Background: in an outer-rotor drone motor, 28 magnets turn round the stator at up to 5,500 rpm. This ring holds them and closes their magnetic circuit. Six per aircraft, 1,200 a year.

Requirements, with heights in mm from the ring's lower edge:
- The magnets form a ring of 59.3 outside diameter, 11 high, and must sit between 3.5 and 14.5. They are bonded in from below, so their height must not depend on the fitter.
- A cap with a spigot of 59.34 diameter enters 2 deep from above and rests on the ring's top edge at 19.5. It is bonded in.
- The torque passed to the cap peaks at 1.45 N m.
- The rotor is balanced afterwards, so the ring must run true.
- It stands in the open air and gets wet.

The ring has to conduct flux, so it is steel and not aluminium. It is turned from S235 tube.

With 28 poles on a 59.4 mm bore, half a pole is 3.3 mm wide. At an assumed 0.6 T in the gap, its flux through a 1.3 mm wall gives about 1.5 T, just short of saturation. That sets the outside at 62 mm. Strength isn't the limit: at 5,500 rpm the hoop stress is only a few MPa.

Above the magnets the bore steps in to 58.4 mm for 1.5 mm of height. The magnets are pushed up against this land, which fixes their height while the adhesive sets. The same 59.4 mm bore centres the cap's spigot.

The lower edge is open, so a 64.5 mm skirt, 1.5 mm high, stiffens it. A shallow line runs round the outside near the top. The ring is tumbled, and painted outside against rust. The bore stays unpainted for the adhesive, but it gets wet too, and rust there would creep under the magnets. So once cap and magnets are bonded in, the steel still bare inside is brushed with epoxy varnish.

CAD program (OpenSCAD, mm):

```openscad
// Rotor ring. Its lower edge lies at z = 8, so heights here are 8 more than in the requirements.

$fn = 180;

BREAK = 0.5;  // lead-ins and broken edges
STATOR_Z = 12.5;
STACK = 9;
MAGNET_H = 11;
MAGNET_Z = STATOR_Z + (STACK - MAGNET_H) / 2;
LAND_D = 58.4;  // the magnets are bonded against it
LAND_H = 1.5;
BELL_D = 62;
BELL_BORE = 59.4;
BELL_BOTTOM = 8;
BELL_SEAM = 27.5;
SKIRT_D = 64.5;
SKIRT_H = 1.5;
BELL_LINE_Z = 24.5;
BELL_LINE_W = 0.8;
BELL_LINE_DEPTH = 0.25;

// Half the section of a turned piece, from its outer and inner line as [radius, height].
module half_section(outside, inside) {
    polygon(concat(outside, [for (i = [len(inside) - 1 : -1 : 0]) inside[i]]));
}

RING_OUTSIDE = [
    [SKIRT_D / 2, BELL_BOTTOM],
    [SKIRT_D / 2, BELL_BOTTOM + SKIRT_H],
    [BELL_D / 2, BELL_BOTTOM + SKIRT_H + (SKIRT_D - BELL_D) / 2],
    [BELL_D / 2, BELL_SEAM - BREAK],
    [BELL_D / 2 - BREAK, BELL_SEAM]
];
LAND_Z = MAGNET_Z + MAGNET_H;
RING_INSIDE = [
    [BELL_BORE / 2 + BREAK, BELL_BOTTOM],
    [BELL_BORE / 2, BELL_BOTTOM + BREAK],
    [BELL_BORE / 2, LAND_Z],
    [LAND_D / 2, LAND_Z],
    [LAND_D / 2, LAND_Z + LAND_H],
    [BELL_BORE / 2, LAND_Z + LAND_H],
    [BELL_BORE / 2, BELL_SEAM]
];

rotate_extrude()
    difference() {
        half_section(RING_OUTSIDE, RING_INSIDE);
        translate([BELL_D / 2 - BELL_LINE_DEPTH, BELL_LINE_Z])
            square([(SKIRT_D - BELL_D) / 2 + BELL_LINE_DEPTH, BELL_LINE_W]);
    }
```
